We need a seal between a robot arm's plastic roof and the sheet metal panel screwed over its opening; 600 a year.

The roof is level and then breaks down at 17°. Measured from the break, the opening runs 123 mm back along the level part and 66 mm down the slope. It is 44 mm wide, with 4 mm corner radii. The panel is 65 mm wide, follows the same bend and overlaps the opening all round.

Panel and roof stand on different supports, so the 2 mm gap between them varies a little. On the slope, 5 mm round pads bridge the gap at 14 and 73 mm from the break, 28.5 mm each side of the middle.

Air is drawn gently through the arm, so pressure inside is slightly low. The panel comes off for service and goes back on the same seal.

The gap varies, so the seal must be soft: closed-cell foam, 3 mm thick, squeezed to 2 mm. Open cells would let air through. A third of its height, less the set that the foam takes in time, is then in hand to follow the roof where the gap opens. But for this set, it also recovers when the panel is lifted for service.

It is a closed frame, 4 mm wide, round the opening. That width is set by the pads: the opening's edge is 22 mm from the middle and the pads begin at 26 mm. The inner corners keep the opening's 4 mm radius and the outer ones have 8 mm.

It is cut flat in one piece on a steel-rule die and laid over the break with an inside radius of 10 mm, so there is no joint to leak at the bend. Its lower end stops 70 mm down the slope, just short of the last pads.

The foam has a self-adhesive underside, which keeps it on the roof when the panel comes off. Nothing else holds so limp a frame on the level part of the roof, and a plain one can slip into the opening as the panel goes back on. It is cut with its liner on, and pressed onto clean, dry plastic along the opening's edge. Its top is plain, so that the panel lifts away from it.

The model, in OpenSCAD:

```openscad
/*
User panel gasket with a self-adhesive underside, bent as it lies on the roof but not yet squeezed.

The roof's break is at x = -92, z = 212, and its level part runs toward +x: the opening's back edge, 123 from the break, is at x = 31.
*/

$fn = 96;

SEAL_W = 4;
ROOF_Z = 212;
ROOF_BREAK = -92;
ROOF_ANGLE = 17;
// one opening under the whole user panel
WINDOW_BACK = 31;
WINDOW_SLOPE = 66;
WINDOW_W = 44;
WINDOW_R = 4;
USER_SEAL_T = 3;
USER_SEAL_BEND = 10;

BEND_STEPS = 8;
eps = 0.1;


module rounded(size, corner, grow = 0) {
    offset(r = corner + grow)
        square([size[0] - 2 * corner, size[1] - 2 * corner], center = true);
}


// A point in the XZ plane, given along and square to the slope from the break.
function on_slope(x, z) = [
    ROOF_BREAK + x * cos(ROOF_ANGLE) - z * sin(ROOF_ANGLE),
    ROOF_Z + x * sin(ROOF_ANGLE) + z * cos(ROOF_ANGLE)
];

// The bend's arc, from the level part to the slope.
function bend_arc(r) = [
    for (i = [0 : BEND_STEPS])
        let (a = 90 + ROOF_ANGLE * i / BEND_STEPS)
        [ROOF_BREAK + USER_SEAL_BEND * tan(ROOF_ANGLE / 2) + r * cos(a),
         ROOF_Z - USER_SEAL_BEND + r * sin(a)]
];


// A sheet that lies on the roof from x = back, over the break and so far down the slope.
module roof_sheet(thickness, bend, back, slope, width) {
    inner = bend_arc(bend);
    rotate([90, 0, 0])
        linear_extrude(height = width, center = true)
            polygon(concat(
                [[back, ROOF_Z], [back, ROOF_Z + thickness]],
                bend_arc(bend + thickness),
                [on_slope(-slope, thickness), on_slope(-slope, 0)],
                [for (i = [BEND_STEPS : -1 : 0]) inner[i]]
            ));
}


// The window's outline, square to each part of the roof.
module window(grow = 0) {
    module prism()
        linear_extrude(height = 4 * USER_SEAL_T, center = true)
            rounded([2 * WINDOW_SLOPE, WINDOW_W], WINDOW_R, grow);

    translate([WINDOW_BACK - WINDOW_SLOPE, 0, ROOF_Z])
        prism();
    translate([ROOF_BREAK, 0, ROOF_Z])
        rotate([0, -ROOF_ANGLE, 0])
            prism();
}


difference() {
    intersection() {
        roof_sheet(
            USER_SEAL_T,
            USER_SEAL_BEND,
            WINDOW_BACK + SEAL_W + eps,
            WINDOW_SLOPE + SEAL_W + eps,
            WINDOW_W + 2 * SEAL_W + 2 * eps
        );
        union() window(SEAL_W);
    }
    window();
}
```
